The last wheel of a toy's gear train must drive its crank at 86 rpm, and slip when a child holds the mechanism. It turns 3.2 times slower than a 10-tooth pinion (module 0.5, 20°, shifted out by 0.3 module) at a centre distance of 10.42 mm, set 0.08 mm close because the tooth force takes up the play of gear, hub and journals and opens the mesh by about 0.2 mm. It runs free on a 5.6 mm sleeve, against a 10 mm flange with six radial ramps 0.6 mm high, with 30° flanks and 0.6 mm crests. A spring of 7.6 mm outside diameter pushes on its other face with about 8 N. With the flange face at zero, the pinion's teeth reach from 0.7 mm behind it to 3.6 mm in front, on the spring's side. Torque is rated at 20 mN m and is about 40 at slip; the train is greased, and 50,000 are made a year.

The ratio gives 32 teeth, shifted in by 0.3 module to suit the pinion. Acetal runs well with a little grease, and moulding forms teeth, bore and clutch grooves in one shot. The gate sits on the plain face at a radius of 5.5 mm, between the spring, which ends at 3.8, and the tooth roots, so that its stub can't lift the spring.

Six grooves match the flange's ramps, 0.04 mm deeper, so the faces meet before the crests bottom. They end at a radius of 5.1 mm, well inside the tooth roots at 7.2.

When the clutch slips, the gear climbs 0.6 mm toward the spring. At 2.5 mm wide it then reaches 3.1 mm from the flange, still inside the pinion's 3.6, so the whole width stays in mesh. At slip the teeth carry 40 / 8 = 5 N, or roughly 5 / (2.5 × 0.5 × 0.3) = 13 MPa at the root. The bore has 0.1 mm of play on the sleeve, so the gear can turn and lift freely.

The model, in build123d:

```python
"""Output gear."""

import math
from functools import cache
from build123d import *

CUT = Mode.SUBTRACT
MODULE, PINION_TEETH, WHEEL_TEETH, SHIFT, BACKLASH = 0.5, 10, 32, 0.3, 0.1
SLEEVE_PLAY = 0.1
OUTPUT_X = (-3.6, -1.1)
SLEEVE_D = 5.6
CLUTCH_D = 10
DOGS = 6
DOG_H = 0.6
DOG_ANGLE = 30
FRAMES = {"X": (Plane.YZ, 1), "Y": (Plane.XZ, -1), "Z": (Plane.XY, 1)}


def discs(diameter, *places):
    with BuildSketch() as outline:
        with Locations(*places or [(0, 0)]):
            Circle(diameter / 2)
    return outline.sketch


def pull(outline, axis, start, end, draft=0, mode=Mode.ADD):
    """Extrudes an outline along an axis from start to end, narrowing by the draft."""
    plane, sign = FRAMES[axis]
    way = math.copysign(1, sign * (end - start))
    bodies = extrude(outline, amount=abs(end - start), dir=(0, 0, way), mode=Mode.PRIVATE).solids()
    if draft:
        bodies = [b.draft(b.faces().filter_by(Plane.XY, reverse=True), Plane((0, 0, 0), z_dir=(0, 0, way)), draft) for b in bodies]
    add([b.moved(plane.offset(sign * start).location) for b in bodies], mode=mode)


@cache
def teeth(count):
    """Involute teeth of 20 degrees, the first on +x. Pinions are shifted out, wheels in."""
    shift = SHIFT if count == PINION_TEETH else -SHIFT
    pressure, pitch = math.radians(20), MODULE * count / 2
    base, root = pitch * math.cos(pressure), pitch + MODULE * (shift - 1.25)
    tip = pitch + MODULE * (shift + 1)
    half = (MODULE * (math.pi / 2 + 2 * shift * math.tan(pressure)) - BACKLASH / 2) / (2 * pitch) + math.tan(pressure) - pressure
    start = max(base, root)
    radii = [start + (tip - start) * share for share in (0, 0.15, 0.4, 0.7, 1)]
    flank = [(r, half - math.tan(a := math.acos(min(base / r, 1))) + a) for r in radii]
    polar = lambda r, angle: (r * math.cos(angle), r * math.sin(angle))
    rising, falling, foot, gap = [polar(r, -a) for r, a in flank], [polar(r, a) for r, a in flank[::-1]], flank[0][1], 2 * math.pi / count
    with BuildLine() as tooth:
        if root < base:
            Line(polar(root, -foot), rising[0])
            Line(falling[-1], polar(root, foot))
        Spline(rising)
        ThreePointArc(rising[-1], (tip, 0), falling[0])
        Spline(falling)
        ThreePointArc(polar(root, foot), polar(root, gap / 2), polar(root, gap - foot))
    with BuildSketch() as outline:
        make_face([edge.rotate(Axis.Z, 360 * k / count) for k in range(count) for edge in tooth.edges()])
    return outline.sketch


def dogs(play=0):
    """The clutch's ramps, hanging from z = 0."""
    top, height = 0.3 + play, DOG_H + play
    foot = top + height / math.tan(math.radians(DOG_ANGLE))
    with BuildPart() as ramps:
        for k in range(DOGS):
            with BuildSketch(Plane(Rot(0, 0, 360 * k / DOGS) * Plane.YZ.offset(SLEEVE_D / 2 - 0.4).location)):
                Polygon((-foot, 0), (-top, -height), (top, -height), (foot, 0), align=None)
        extrude(amount=(CLUTCH_D - SLEEVE_D) / 2 + 0.3 + 4 * play)
    return ramps.part


width = OUTPUT_X[1] - OUTPUT_X[0]
with BuildPart() as gear:
    pull(teeth(WHEEL_TEETH), "Z", 0, -width)
    pull(discs(SLEEVE_D + SLEEVE_PLAY), "Z", 0, -width, mode=CUT)
    add(dogs(0.04), mode=CUT)

result = gear.part
```
